- Pupils draw a face on this part and put it on a robot's helmet for a duel. It comes off again for lessons, by hand, upward.
- Datum: centre of the deck under the helmet, y rearward, z up, in mm.
- Helmet window to be covered: 79 wide, 34.5 high in the middle and 37.5 at the sides.
- Slits inside the window's two edges, x ±38.1 to ±39.5, run back to y -30.5 and are open toward the front and top.
- The helmet's rim, 4.5 high, is open for 64 in front. Beside that gap it leaves free an arc of 44.5 radius about (0, -22).
- It must hold by itself while the robot jolts, and be cheap enough to replace often.
- 200 a year with new robots, besides spares.

Card can be drawn on, costs next to nothing and is springy, so the sheet needs no fastener. It is cut flat from 0.3 mm card, about 118 x 58 mm, and then curled over a form.

The model shows the sheet in place in the helmet. The front is then an arc of 44 mm radius, which leaves 0.5 mm to the rim. At each side a 14 mm bend turns the card straight back into a wing 6.5 mm long. The wings end at y -31, just short of the slits' ends. Over the wings the model is 79.4 mm wide against the window's 79 mm, so a sheet curled to just this shape has each wing pressed in by 0.2 mm. That is too little to hold the sheet in a jolt: with 5000 N/mm² for card, each wing presses with only about 0.005 N, and at a friction coefficient of 0.3 the two hold 0.003 N, a fifth of the sheet's weight of 0.015 N. The front is therefore curled looser, to a radius of 56 mm when free, with the same bends at its sides. The wings then stand about 5 mm outside the window's edges, press some 25 times as hard and hold about five times the weight; pinched into the slits, the front closes to about the model's 44 mm. The 1.4 mm slits leave room to drop the thin card in.

The top edge is a V, 44 mm high in the middle and 58 mm at the sides, which covers the window everywhere. The wings' top edges slope down 11 mm to the rear.

The model, in CadQuery:

```python
"""Face sheet."""

import math
import cadquery as cq

WINDOW_X = 39.5
FACE_T = 0.3
FACE_R = 44  # in the helmet; the front is curled to 56 when free, so that the wings grip
FACE_ARC = 112
FACE_FLAT = 1.5
FACE_CORNER_R = 14
FACE_WING = 6.5
FACE_DIP, FACE_TOP, FACE_WING_DROP = 44, 58, 11


def arc_point(centre, radius, angle):
    """The point on an arc at an angle in degrees, counted from the front towards +x."""
    a = math.radians(angle)
    return centre[0] + radius * math.sin(a), centre[1] - radius * math.cos(a)


def make_face_sheet():
    """A mask of curled card with a V-shaped top, worn in duels, which are steered by hand. Its wings spring into the helmet's slits, and it lifts out when the robot finds its way by the ultrasonic sensor behind the window.
    Its origin lies on the deck at the middle of its front."""
    half = FACE_ARC / 2
    cheek = (0, FACE_R)
    x, y = arc_point(cheek, FACE_R - FACE_CORNER_R, half)
    corner = (
        x + FACE_FLAT * math.cos(math.radians(half)),
        y + FACE_FLAT * math.sin(math.radians(half)),
    )
    back = corner[1] + FACE_WING
    cheek_in, corner_in = FACE_R - FACE_T, FACE_CORNER_R - FACE_T

    face = (
        cq.Workplane("XY")
        .moveTo(0, 0)
        .threePointArc(arc_point(cheek, FACE_R, half / 2), arc_point(cheek, FACE_R, half))
        .lineTo(*arc_point(corner, FACE_CORNER_R, half))
        .threePointArc(
            arc_point(corner, FACE_CORNER_R, (half + 90) / 2),
            arc_point(corner, FACE_CORNER_R, 90),
        )
        .lineTo(corner[0] + FACE_CORNER_R, back)
        .lineTo(corner[0] + corner_in, back)
        .lineTo(*arc_point(corner, corner_in, 90))
        .threePointArc(
            arc_point(corner, corner_in, (half + 90) / 2),
            arc_point(corner, corner_in, half),
        )
        .lineTo(*arc_point(cheek, cheek_in, half))
        .threePointArc(arc_point(cheek, cheek_in, half / 2), (0, FACE_T))
        .close()
        .extrude(FACE_TOP)
    )
    dip = (
        cq.Workplane("XZ")
        .polyline([(0, FACE_DIP), (WINDOW_X - 3, FACE_TOP), (0, FACE_TOP)])
        .close()
        .extrude(-FACE_R)
    )
    slope = (  # the wings slope down to the rear
        cq.Workplane("YZ")
        .polyline([
            (back - FACE_WING, FACE_TOP),
            (back, FACE_TOP - FACE_WING_DROP),
            (back + 1, FACE_TOP - FACE_WING_DROP),
            (back + 1, FACE_TOP),
        ])
        .close()
        .extrude(FACE_R)
    )
    return face.cut(dip).cut(slope).mirror("YZ", union=True)


result = make_face_sheet()
```
